Each side link of a walking robot joins a fork at one end to a motor holder at the other. Design the piece between them. Datum: the fork's outer base face at x = 0 and the link's centreline; y across, z up.

1. The fork's base has four 3.4 mm holes at y = ±18, z = ±6. Screws can enter only from inside the fork.
2. The holder's flat face is at z = 13.5 and runs from x = 4 to 60. Two M3 bolts pass through it at x = 8 and x = 56, at y = +8.
3. On the other link the holder lies below the centreline, at z = -13.5, with its bolts still at y = +8. One design should serve both.
4. Another fork swings past, with its inner faces at y = ±26.
5. The motor can load the joint with 3.9 N m about y.

Two a year, used indoors.

Two faces at right angles call for one bend: an L in 2 mm aluminium 5052-H32, laser-cut and folded. The 2 mm inside radius ends at x = 4, exactly where the holder begins.

The upright leg lies on the fork's base. Only 2 mm remain between it and the holder, too little for a spanner, so its four 4.2 mm holes take clinch nuts, whose 1.5 mm bodies fit that gap. The long leg has four bolt holes, at y = +8 and -8. Turned over about x, the same piece fits the other link and uses the other pair.

It is 46 mm wide, which leaves 3 mm each side inside the passing fork, and tapers to 26 mm at the tip. A 30 x 12 mm slot opens the long leg.

Stall sets the width. Across two nut holes 37.6 mm of metal remains: 3,900 / (37.6 x 2² / 6) = 155 MPa, against about 190 at yield.

Four holes lie too near the bend to be cut to size before folding. Those at x = 8 end 2.3 mm from it and the nut holes at z = 6 end 3.4 mm from it, where two sheet thicknesses, 4 mm, are usual; the fold can pull them oval. So these four are laser-cut as 2.5 mm pilots and drilled to 3.4 and 4.2 mm after folding, which leaves the drill at least 0.45 mm all round to cut them true. The model is the folded and drilled part, with every hole at its finished size; the flat pattern for the laser takes the four pilots instead.

CAD program (OpenSCAD, mm):

```openscad
// Knee angle. Joins a fork's base (at x = 0) to the base of the knee's cradle

$fn = 96;

M3_CLEAR = 3.4;
CLINCH_HOLE = 4.2;
SHEET = 2;
BEND_R = 2;
BEARING_D = 8;
FORK_W = 25;
FORK_L = 50;
LINK_BOLTS = [36, 12];
CRADLE_L = 56;
CRADLE_H = 13.5;
CRADLE_BOLTS = 48;
CRADLE_BOLT_Z = -8;
ANGLE_W = 46;
ANGLE_TIP_W = 26;
KNEE_CENTRE = FORK_L + SHEET + BEND_R + CRADLE_L / 2;

ANGLE_L = SHEET + BEND_R + CRADLE_L + 1;
ANGLE_TAPER = 12;
ANGLE_WINDOW = [30, 12];

eps = 0.01;

function grid(a, b) = [for (i = [-1, 1], j = [-1, 1]) [i * a / 2, j * b / 2]];

function bend(r, from, to) =
    let (c = [SHEET + BEND_R, CRADLE_H - BEND_R], n = $fn / 4)
    [for (i = [0:n]) let (a = from + (to - from) * i / n) c + r * [cos(a), sin(a)]];

// The section of the bent sheet, x along the cradle and y up
module section() {
    polygon(concat(
        [[0, -FORK_W / 2]],
        bend(BEND_R + SHEET, 180, 90),
        [[ANGLE_L, CRADLE_H + SHEET], [ANGLE_L, CRADLE_H]],
        bend(BEND_R, 90, 180),
        [[SHEET, -FORK_W / 2]]
    ));
}

module slot(size) {
    hull()
        for (i = [-1, 1])
            translate([i * (size[0] - size[1]) / 2, 0])
                circle(d = size[1]);
}

// The outline from above, with the cradle's bolt holes and the window
module plan() {
    difference() {
        polygon([
            [0, -ANGLE_W / 2], [ANGLE_TAPER, -ANGLE_W / 2], [ANGLE_L, -ANGLE_TIP_W / 2],
            [ANGLE_L, ANGLE_TIP_W / 2], [ANGLE_TAPER, ANGLE_W / 2], [0, ANGLE_W / 2]
        ]);
        translate([KNEE_CENTRE - FORK_L, 0]) {
            for (p = grid(CRADLE_BOLTS, -2 * CRADLE_BOLT_Z))
                translate(p)
                    circle(d = M3_CLEAR);
            slot(ANGLE_WINDOW);
        }
    }
}

// Holes have their finished sizes. In the flat pattern, those at x = 8 and the nut holes at z = 6 are 2.5 mm pilots, drilled out after folding
module angle() {
    difference() {
        intersection() {
            rotate([90, 0, 0])
                linear_extrude(ANGLE_W, center = true)
                    section();
            linear_extrude(2 * FORK_W, center = true)
                plan();
        }
        rotate([90, 0, 90])
            translate([0, 0, -eps])
                linear_extrude(SHEET + 2 * eps) {
                    circle(d = BEARING_D);
                    for (p = grid(LINK_BOLTS[0], LINK_BOLTS[1]))
                        translate(p)
                            circle(d = CLINCH_HOLE);
                }
    }
}

angle();
```
